The rear end of a spring balancer needs closing. Its housing is a cast drum with a machined end face, 374 mm outside and 320 mm inside, with eight M10 threads on a 346 mm circle, the first at 22.5°.

Inside, springs push a 296 mm piston rearward. In service it stops about 4 mm short of the end face. When the rod is disconnected the piston rests on your part with 13 kN. A nut 64 mm across its corners stands out behind the piston and must pass through. A dished cover goes over that opening from outside. It is 190 mm across, of 1.5 mm sheet, and is held by four M6 x 10 on a 170 mm circle, the first at 45°, and your part takes their threads.

Wood dust outside, a greasy film inside. One per robot, 600 robots a year.

The piston presses near its rim, at a radius of 147 mm, and the screws hold at 173 mm. The lever is only 26 mm, so a flat plate is enough. Held at the screws and open in the middle, the plate bends most round its centre hole. There 13 kN gives 711 N mm per mm, and 8 mm of S235 carries that with about 67 MPa, against a yield of 235. The same thickness gives the cover's M6 eight turns of thread.

The cover's 10 mm screws are too long for it. They reach 8.5 mm past the sheet and would stand 0.5 mm proud inside, so the freed piston would land on their tips, with a lever of 88 mm instead of 26. The cover's designer is therefore asked for M6 x 8, which end 1.5 mm short of the inner face and still hold by six turns. A 10 mm plate would take the long screws, but it weighs 1.5 kg more.

With the rod disconnected, the eight M10 are all that holds the springs back, and whoever undoes them gets plate and piston with 13 kN behind them. So a yellow label of 100 x 50 mm is stuck on the painted plate beside the cover: "Springs, 13 kN. Undo the eight M10 only with the piston held in a press." The plate goes on in the same way. With the cover off, the press reaches the piston's nut through the centre hole.

The blank is laser cut, the four M6 are tapped, and the edges are brushed and painted.

The outline is an octagon with corners rounded to 60 mm, each corner at a screw. That leaves 8.6 mm of metal outside every 11 mm hole, and the flats still overlap the drum's bore by 17 mm. The centre hole is 110 mm: the nut passes with 23 mm all round, and the 190 mm cover still has a broad ring to sit on.

The model, in build123d:

```python
"""End plate."""

import math
from collections import namedtuple
from build123d import *

Holes = namedtuple("Holes", "name kind places d depth fine", defaults=[0])  # kind: drill, tap, ream, socket (reamed to its floor), or spot (flat bottom); a place's z points out of the metal; fine: a fine thread's pitch
PITCH = {3: 0.5, 4: 0.7, 5: 0.8, 6: 1, 8: 1.25, 10: 1.5, 12: 1.75, 16: 2, 20: 2.5, 24: 3}
FLIP = Rot(180, 0, 0)
SIDE = Rot(90, 0, 0)  # stands a sketch upright: its y becomes z


def polar(r, angle, x=0, y=0):
    return x + r * math.cos(math.radians(angle)), y + r * math.sin(math.radians(angle))


def spots(points, z=0, down=False):
    return [Pos(x, y, z) * (FLIP if down else Pos()) for x, y in points]


def ring(circle, count, z=0, start=0, down=False):
    return spots([polar(circle / 2, start + 360 * k / count) for k in range(count)], z, down)


def flat(places):
    return [(p.position.X, p.position.Y) for p in places]


STOCK = 3  # how far above its place each drill starts
BRUSHED = 0.3
CLEARANCE = {3: 3.4, 4: 4.5, 5: 5.5, 6: 6.6, 8: 9, 10: 11, 12: 13.5, 16: 17.5, 20: 22, 24: 26}
CAN_BACK = -160
END_PLATE, END_RING, END_HOLE = 8, ring(346, 8, CAN_BACK, 22.5, down=True), 110
END_COVER_RING = ring(170, 4, CAN_BACK - 8, 45, down=True)


def outline(points):
    """A face through corners (x, y) or (x, y, radius)."""
    spans = []
    for before, here, after in zip(points[-1:] + points[:-1], points, points[1:] + points[:1]):
        corner, r = Vector(*here[:2]), here[2] if len(here) > 2 else 0
        u, v = (Vector(*before[:2]) - corner).normalized(), (Vector(*after[:2]) - corner).normalized()
        half = math.acos(max(-1, u.dot(v))) / 2
        spans.append([corner + u * r / math.tan(half), corner + (u + v).normalized() * (r / math.sin(half) - r), corner + v * r / math.tan(half)] if r else [corner])
    return joined(spans)


def joined(spans):
    edges = []
    for span, following in zip(spans, spans[1:] + spans[:1]):
        if len(span) == 3:
            edges.append(Edge.make_three_point_arc(*span))
        if (following[0] - span[-1]).length > 1e-6:
            edges.append(Edge.make_line(span[-1], following[0]))
    return Face(Wire(edges))


def prism(face, z0, z1, at=Pos(), mode=Mode.ADD):
    extrude(at * Pos(0, 0, z0) * face, z1 - z0, dir=Plane(at).z_dir, mode=mode)


def hole_profile(holes):
    r, depth = holes.d / 2, holes.depth
    if holes.kind == "spot":
        return [(0, STOCK), (r, STOCK), (r, -depth), (0, -depth)]
    core, deep = drilled(holes)
    step = [(r, -depth)] * (core < holes.d) + [(core / 2, -depth)] * (deep > depth)
    return [(0, STOCK), (r, STOCK), *step, (core / 2, -deep), (0, -deep - core * 0.3)]


def drilled(holes):
    """The drill's diameter, and the depth of that full diameter."""
    if holes.fine:
        return holes.d - holes.fine, holes.depth + 2 * holes.fine
    if holes.kind == "tap":
        return {8: 6.8, 12: 10.2}.get(holes.d, holes.d - PITCH[holes.d]), holes.depth + 2 * PITCH[holes.d]
    return (holes.d - 0.2, holes.depth + (holes.kind == "ream")) if holes.kind in ("ream", "socket") else (holes.d, holes.depth)


def drill(*patterns):
    bits = [(Solid.revolve(SIDE * outline(hole_profile(holes)), 360, Axis.Z), holes.places) for holes in patterns]
    add([place * bit for bit, places in bits for place in places], mode=Mode.SUBTRACT)


def pierce(d, places, depth=30):
    with Locations(*places):
        Cylinder(d / 2, 2 * depth, mode=Mode.SUBTRACT)


def break_edges(sheet, thick):
    """Breaks the cut edges on both faces of a sheet."""
    sides = {}
    for face in sheet.faces():
        for edge in face.edges():
            sides.setdefault(edge, []).append(face.normal_at(edge @ 0.5))
    chamfer([edge for edge, normals in sides.items() if abs(normals[0].dot(normals[-1])) < 0.01 and abs(edge.length - thick) > 0.01], BRUSHED)


END_PLATE_PLAN = [(*polar(192, 22.5 + 45 * k), 60) for k in range(8)]
END_PLATE_HOLES = [Holes("cover screws", "tap", spots(flat(END_COVER_RING), END_PLATE), 6, END_PLATE + 3)]  # for M6 x 8; longer screws would meet the piston

with BuildPart() as plate:
    prism(outline(END_PLATE_PLAN), 0, END_PLATE)
    pierce(END_HOLE, [Pos()])
    break_edges(plate, END_PLATE)
    pierce(CLEARANCE[10], spots(flat(END_RING)))
    drill(*END_PLATE_HOLES)

result = plate.part  # after painting, a label beside the cover warns of the springs
```
